Ten a robot, 2,000 a year: small catches that hold the edges of two lift-off plastic covers against the shell beneath them. Staff take the covers off for service, without tools at these points.

The datum is a marked point on the catch's seat, on the inside of the cover. Going inward from there, the shell's outer face lies at 0.45 mm and the shell is 3.5 mm thick. It has a round hole of 25 mm whose centre is 8 mm above the datum. Behind the shell 15 mm are free. The shell is nearly upright at the lowest catches and leans inward toward the top, by about 17° at the highest.

To come off, a cover is lifted straight up by 10 mm and then drawn straight outward, on the level. The catch must pass the hole in that position and hold the cover in once it is down. Other parts carry the cover's weight; the catch only resists the spring of the shell and a hand that pulls at the edge.

The catch is a downward hook, 12 mm wide, on a flat foot 10 mm high that is bonded to the cover. The shell's inner face lies 3.95 mm from the seat, so I set the throat at 4.3 mm, which leaves about 0.5 of play at the hole's edge. Toward its tip the mouth opens to 6.3 mm and finds the shell's edge by itself. It has to open: where the shell leans by 17°, the lift also brings the hook 2.9 mm outward, and only a tongue that slopes more than that, here by 20°, stays free of the shell.

The tip reaches 8 mm below the datum and the hole's lowest point lies at 4.5, so the hook overlaps the shell by 3.5 mm there. Lifted by 10, the tip stands 6.5 mm above that edge where the shell is upright, and 6.1 where it leans most. There it sinks by another 1.6 mm along the shell as it is drawn out, and the whole hook still passes the hole. The back slopes from the tongue up to the foot, which gives the root its depth.

I print it in PA12 powder, which is tough enough for repeated use and needs no mould. It is built lying on its side. The layers then follow the hook's outline, and a pull on the tongue doesn't peel them apart.

The model, in FreeCAD:

```python
"""Side hook. The origin is the datum on the seat; +y is up and +z is outward."""

import FreeCAD as App
import Part
from FreeCAD import Vector

HOOK = [(7.5, 0), (-2.5, 0), (-2.5, -4.3), (-8, -6.3), (-8, -8.5), (0, -8.5)]  # (up, outward) from its bonded foot
HOOK_W = 12

points = [Vector(-HOOK_W / 2, up, outward) for up, outward in HOOK]
profile = Part.Face(Part.makePolygon(points + points[:1]))

result = profile.extrude(Vector(HOOK_W, 0, 0))
Part.show(result)
```
